Datum: centre of the front face of the robot's tool plate, x forward, z up, in mm.

- Holds a foam-carving spindle in front of a robot's wrist and encloses its cable.
- Tool plate: 76 wide and 136 high. M6 screws come through it from behind, 52 apart across and 112 up. Two 5 mm dowels stand 116 apart, one over the other.
- Spindle: Ø40, 150 long behind its Ø58 flange, on four M4 on a 50 mm circle; 1.3 kg. The flange seats at x = 268, z = −80, and the axis points 25° downward.
- A fan at the spindle's tail draws in 1.5 l/s of air.
- Supply through an M16 × 1.5 panel connector.
- Side force at the cutter's tip, 180 beyond the flange: 50 N.
- A replaced holder must cut in the same place.
- 1,000 a year.

Spindle, cable and cooling air all need a room, so the holder is a hollow shell that tapers from a tall foot to a round nose. Bent sheet would need many seams for that shape. Sand-cast A356 gives it in one light piece, and the pattern is cheap enough at 1,000 a year. The core is held through the nose and a 56 × 90 mm opening in the foot.

The force is small: 50 N × 0.46 m = 23 N m at the foot, or about 200 N a screw when it acts sideways. The 5 mm walls follow from casting, not load. The foot is 14 mm thick for the M6 threads.

The nose is bored Ø40 over 22 mm and faced square to it. Both dowel holes in the foot are reamed to a position of 0.02 mm, so a new holder's foot repeats. The cutter repeats only if the nose does too: 0.5° of error in its tilt moves the tip by 1.6 mm. The nose must therefore be bored and faced with the finished foot on two dowels in the fixture, the bore to a position of 0.05 mm from them and the face to its angle with the foot within 0.05 mm. Over the Ø58 flange that is 0.16 mm at the tip. Eight Ø8 vents let the air in at under 4 m/s. A bead and two ribs, 3 mm high, run along the outside.

CAD program (CadQuery, mm):

```python
"""Spindle holder.

Origin at the centre of the nose's face, where the spindle's flange seats: x along the spindle toward the cutter, y out of the holder's top, z to the robot's right.
FLANGE_X and SPINDLE_AT count from the wrist's centre, 107 behind the tool plate's front face.
"""

import math
import cadquery as cq


def polar(r, angle):
    return r * math.cos(math.radians(angle)), r * math.sin(math.radians(angle))


def circle_of(count, pcd, first=0):
    return [polar(pcd / 2, first + k * 360 / count) for k in range(count)]


def corners(dx, dy):
    return [(i * dx / 2, j * dy / 2) for i, j in ((1, 1), (-1, 1), (-1, -1), (1, -1))]


FLANGE_X = 95
PITCH = {4: 0.7}
DRILL_POINT = 140
STOCK = 3
TOOL_PLATE_T, TOOL_PLATE_SCREWS, TOOL_PLATE_PINS = 12, corners(52, 112), circle_of(2, 116, 90)
SPINDLE_AT, SPINDLE_TILT = (375, 0, -80), 25
SPINDLE_D = 40
SPINDLE_SCREWS = circle_of(4, 50, 45)
HOLDER_PLACE = (
    cq.Location(SPINDLE_AT)
    * cq.Location((0, 0, 0), (0, 1, 0), SPINDLE_TILT)
    * cq.Location((0, 0, 0), (1, 0, 0), 90)
)
HOLDER_FOOT = cq.Plane(
    HOLDER_PLACE.inverse * cq.Location(cq.Plane((FLANGE_X + TOOL_PLATE_T, 0, 0), (0, 1, 0), (-1, 0, 0)))
)
HOLDER_FOOT_DEPTH = 14
HOLDER_CABLE_AT, HOLDER_CABLE_DEPTH = (-275, 40 + STOCK, 0), 13
HOLDER = [(-335, -176, 42, -45, 45, 5), (-220, -168, 40, -44, 44, 5), (-150, -134, 38, -42, 42, 4.5), (-70, -84, 35, -38, 38, 3.6), (3, -30, 30, -30, 30, 2.2)]
HOLDER_RIB_H, HOLDER_RIB_W, HOLDER_RIB_DRAFT, HOLDER_RIB_ENDS, HOLDER_BEAD_L = 3, 18, 5, [(-240, -12), (-60, -12)], 200


def section(x, y0, y1, z0, z1, n, slope):
    """The outline across X at x: y0 to y1 wide at mid height, z0 to z1 high. n: 2 an ellipse, 3 full, 6 nearly square. Both halves lean in from the middle by slope, the draft."""
    y, half, edges = (y0 + y1) / 2, (y1 - y0) / 2, []
    for high in (z1, z0):
        lean = min(slope * abs(high), 0.6 * half)
        turns = [k * math.pi / 400 for k in range(401)]
        rise = [abs(math.sin(t)) ** (2 / n) if 0 < k < 400 else 0 for k, t in enumerate(turns)]
        fine = [
            cq.Vector(x, y + (half - lean * r) * math.copysign(abs(math.cos(t)) ** (2 / n), math.cos(t)), high * r)
            for t, r in zip(turns, rise)
        ]
        run = [0]
        for a, b in zip(fine, fine[1:]):
            run.append(run[-1] + (b - a).Length)
        points, i = [fine[0]], 0
        for k in range(1, 12):
            s = run[-1] * k / 12
            while run[i + 1] <= s:
                i += 1
            points.append(fine[i] + (fine[i + 1] - fine[i]) * ((s - run[i]) / (run[i + 1] - run[i])))
        points.append(fine[-1])
        ways = [cq.Vector(0, -lean, way * high).normalized() * (run[-1] / 12) for way in (1, -1)]
        edges.append(cq.Edge.makeSpline(points, tangents=ways, parameters=list(range(13)), scale=False))
    return cq.Wire.assembleEdges(edges)


def even(rows):
    """Rows at even steps, on curves that pass through the given ones and never overshoot them: a loft through uneven sections bulges."""
    steps = [math.hypot(b[0] - a[0], max(abs(v - u) for u, v in zip(a[1:5], b[1:5]))) for a, b in zip(rows, rows[1:])]
    rates = [[(v - u) / h for u, v in zip(a, b)] for a, b, h in zip(rows, rows[1:], steps)]
    slopes = [
        rates[0],
        *([2 * p * q / (p + q) if p * q > 0 else 0 for p, q in zip(a, b)] for a, b in zip(rates, rates[1:])),
        rates[-1],
    ]
    out, count = [], min(max(round(sum(steps) / 15), 20), 40)
    for i in range(count):
        s, k = i * sum(steps) / (count - 1), 0
        while k < len(steps) - 1 and s > steps[k]:
            s, k = s - steps[k], k + 1
        t, h = s / steps[k], steps[k]
        out.append([
            (1 + 2 * t) * (1 - t) ** 2 * a + t * (1 - t) ** 2 * h * p + t * t * (3 - 2 * t) * b + t * t * (t - 1) * h * q
            for a, b, p, q in zip(rows[k], rows[k + 1], slopes[k], slopes[k + 1])
        ])
    return out


def body(rows, wall=0.0, draft=1.5):
    """A smooth solid along X through rows (x, y0, y1, z0, z1, n), square at both ends.
    With wall: the room inside, which runs 1 past the ends."""
    if wall:
        def slope(k, i):
            a, b = rows[max(k - 1, 0)], rows[min(k + 1, len(rows) - 1)]
            return (b[i] - a[i]) / (b[0] - a[0])

        inner = [
            (r[0], *(r[i] + wall * math.hypot(1, slope(k, i)) * (1 if i % 2 else -1) for i in range(1, 5)), r[5])
            for k, r in enumerate(rows)
        ]
        first, last = inner[0], inner[-1]
        rows = [(first[0] - 1, *first[1:]), *inner[1:-1], (last[0] + 1, *last[1:])]
    rows = even(rows)
    near = [(rows[max(k - 1, 0)], rows[min(k + 1, len(rows) - 1)]) for k in range(len(rows))]
    steep = [min(math.hypot(1, max(abs(b[1] - a[1]), abs(b[2] - a[2])) / (b[0] - a[0])), 4) for a, b in near]
    wires = [section(*r, math.tan(math.radians(draft)) * s) for r, s in zip(rows, steep)]
    return cq.Workplane(obj=cq.Solid.makeLoft(wires))


def above(face, offset=0, size=1200):
    """All that stands over a face."""
    return cq.Workplane(face).workplane(offset=offset).rect(size, size).extrude(400)


def drills(face, at, *steps):
    """Drills at points on a face, with steps (diameter, depth) from the mouth down to the drill's point."""
    profile, top = [(0, 1)], 1
    for d, depth in steps:
        profile += [(d / 2, top), (d / 2, -depth)]
        top = -depth
    d, depth = steps[-1]
    profile.append((0, -depth - d / 2 / math.tan(math.radians(DRILL_POINT / 2))))
    tool = cq.Workplane("XZ").polyline(profile).close().revolve(360, (0, 0), (0, 1)).val()
    return cq.Workplane(face).pushPoints(at).eachpoint(lambda loc: tool.moved(loc), True)


def rib_outline(width):
    """The rib along the holder and the bead along its foot, which meet at a corner."""
    (corner_x, corner_y), (tip_x, tip_y) = HOLDER_RIB_ENDS
    bead_x, bead_y = polar(HOLDER_BEAD_L / 2, SPINDLE_TILT - 90)
    return (
        cq.Sketch()
        .push([((corner_x + tip_x) / 2, corner_y)])
        .slot(tip_x - corner_x, width)
        .reset()
        .push([(corner_x + bead_x, corner_y + bead_y)])
        .slot(HOLDER_BEAD_L, width, angle=SPINDLE_TILT - 90)
        .reset()
        .clean()
    )


# ribs: their inner corner is rounded by the draft on the right side, and stays sharp on the left
rib_tip_w = HOLDER_RIB_W - 2 * 60 * math.tan(math.radians(HOLDER_RIB_DRAFT))
right_ribs = cq.Workplane("XY").placeSketch(rib_outline(HOLDER_RIB_W)).extrude(60, taper=HOLDER_RIB_DRAFT)
left_ribs = (
    cq.Workplane("XY")
    .placeSketch(rib_outline(HOLDER_RIB_W), rib_outline(rib_tip_w).moved(cq.Location((0, 0, -60))))
    .loft()
)
holder_ribs = right_ribs.union(left_ribs).intersect(body(HOLDER, -HOLDER_RIB_H, draft=2))

# the room inside, with a boss left for the cable hole
cable_boss = (
    cq.Workplane("XY", origin=HOLDER_CABLE_AT)
    .polyline([(0, -HOLDER_CABLE_DEPTH), (13, -HOLDER_CABLE_DEPTH), (17, 0), (0, 0)])
    .close()
    .revolve(360, (0, 0), (0, 1))
)
nose_opening = cq.Workplane("YZ", origin=(-30, 0, 0)).circle(SPINDLE_D / 2 - STOCK).extrude(30 + STOCK)
foot_opening = (
    cq.Workplane(HOLDER_FOOT)
    .workplane(offset=-20)
    .placeSketch(cq.Sketch().rect(56, 90).vertices().fillet(14))
    .extrude(20 + STOCK + 1)
)
holder_room = (
    body(HOLDER, 5, draft=0)
    .cut(above(HOLDER_FOOT, -HOLDER_FOOT_DEPTH))
    .cut(above(cq.Plane((-22, 0, 0), (0, 1, 0), (1, 0, 0))))
    .cut(cable_boss)
    .union(nose_opening)
    .union(foot_opening)
)

# the spindle's seat in the nose
nose_seat = (
    cq.Workplane("XY")
    .polyline([
        (6, 0), (6, 35), (0, 35), (0, SPINDLE_D / 2 + 0.5),
        (-0.5, SPINDLE_D / 2), (-24, SPINDLE_D / 2), (-24, 0),
    ])
    .close()
    .revolve(360, (0, 0), (1, 0))
)

cable_face = cq.Plane(HOLDER_CABLE_AT, (1, 0, 0), (0, 1, 0))
vent_face = cq.Plane((-200, 40, 0), (1, 0, 0), (0, 1, 0))
vents = [(x, y) for x in (-24, -8, 8, 24) for y in (-8, 8)]

holder = (
    body(HOLDER, draft=2)
    .union(holder_ribs)
    .cut(holder_room)
    .cut(above(HOLDER_FOOT))
    .cut(nose_seat)
    .cut(drills(cq.Plane.named("YZ"), SPINDLE_SCREWS, (4, 10), (4 - PITCH[4], 10 + 3 * PITCH[4])))
    .cut(drills(HOLDER_FOOT, TOOL_PLATE_SCREWS, (6, HOLDER_FOOT_DEPTH + 2)))
    .cut(drills(HOLDER_FOOT, TOOL_PLATE_PINS, (5, 5.5), (4.8, 6.5)))
    .cut(drills(cable_face, [(0, 0)], (24, STOCK), (16, HOLDER_CABLE_DEPTH + 2)))
    .cut(drills(vent_face, vents, (8, 10)))
)

result = holder
```
